Needed: the fixed jaw of a gripper that catches 0.8 mm copper wire and tears it off. A headed rod runs through it and is pulled back to clamp the wire against its nose.

1. Datum: the front face of the carrier, which has a 12 mm hole, 12 mm deep, ending on a shoulder with an 11 mm bore.
2. The nose stands 124 mm in front of the datum.
3. Rod: 6 mm across, moving 5 mm. Its head is 12 mm across, with a spigot 8.4 mm across and 1.2 mm high facing the nose.
4. A spring round the rod, 9 mm outside, 140 mm free and 1.4 N/mm, ends 18 mm behind the datum. It must keep the jaw shut with at least 70 N.
5. Clamping force: 217 N. Side pull at the nose when wire tears: up to 130 N.
6. Yearly: 80.

The side pull governs, since the part sticks out 124 mm. It is turned in 42CrMo4 to 12.03 mm outside and 136 mm long, and pressed into the carrier up to the shoulder. The chamfer at this end is only 0.2 mm. With 0.5 mm, as at the nose, the tube would hardly seat there: its end face would be 11.03 mm across, on a bore of 11 mm. With 0.2 mm it is 11.63 mm across, which gives a seat 0.3 mm wide all round.

The front 56 mm is bored 6.1 mm and guides the rod close to the jaw. Behind that the bore opens to 9.5 mm for the spring. The step is the spring's seat and leaves it 86 mm long: (140 − 86) × 1.4 = 76 N.

At the carrier's face the wall is 1.3 mm, and 130 N gives 130 × 124 / 104 = 155 MPa, well within this steel.

The nose has a cup 10 mm across and 1.2 mm deep. The rod's spigot enters it with 0.8 mm all round, so the wire is kinked as well as pinched. Nitriding hardens the nose against wear, and the outside is ground for the press fit.

The part in OpenSCAD (millimetres):

```openscad
// Gripper tube. The nose is z = 0; the carrier's front face, the datum, is at z = 124.

$fn = 96;

CARRIER_AT = 160;
GRIPPER_AT = 36;
GRIPPER_D = 12;
GRIPPER_GUIDE = [6.1, 56];
GRIPPER_RELIEF = 9.5;
JAW_CUP = 10;
JAW_STEP = 1.2;
SEAT_EDGE = 0.2;  // small chamfer, so that the end seats on the carrier's shoulder

length = CARRIER_AT + 12 - GRIPPER_AT;
eps = 0.01;

// A round bar along z, chamfered at both ends.
module shaft(d, length, edge = 0.5, end_edge = 0.5) {
    r = d / 2;
    rotate_extrude()
        polygon([
            [0, 0],
            [r - edge, 0],
            [r, edge],
            [r, length - end_edge],
            [r - end_edge, length],
            [0, length]
        ]);
}

difference() {
    shaft(GRIPPER_D + 0.03, length, end_edge = SEAT_EDGE);

    // the rod is guided at the nose
    translate([0, 0, -eps])
        cylinder(d = GRIPPER_GUIDE[0], h = length + 2 * eps);
    translate([0, 0, GRIPPER_GUIDE[1]])
        cylinder(d = GRIPPER_RELIEF, h = length - GRIPPER_GUIDE[1] + eps);

    translate([0, 0, -eps])
        cylinder(d = JAW_CUP, h = JAW_STEP + eps);
}
```
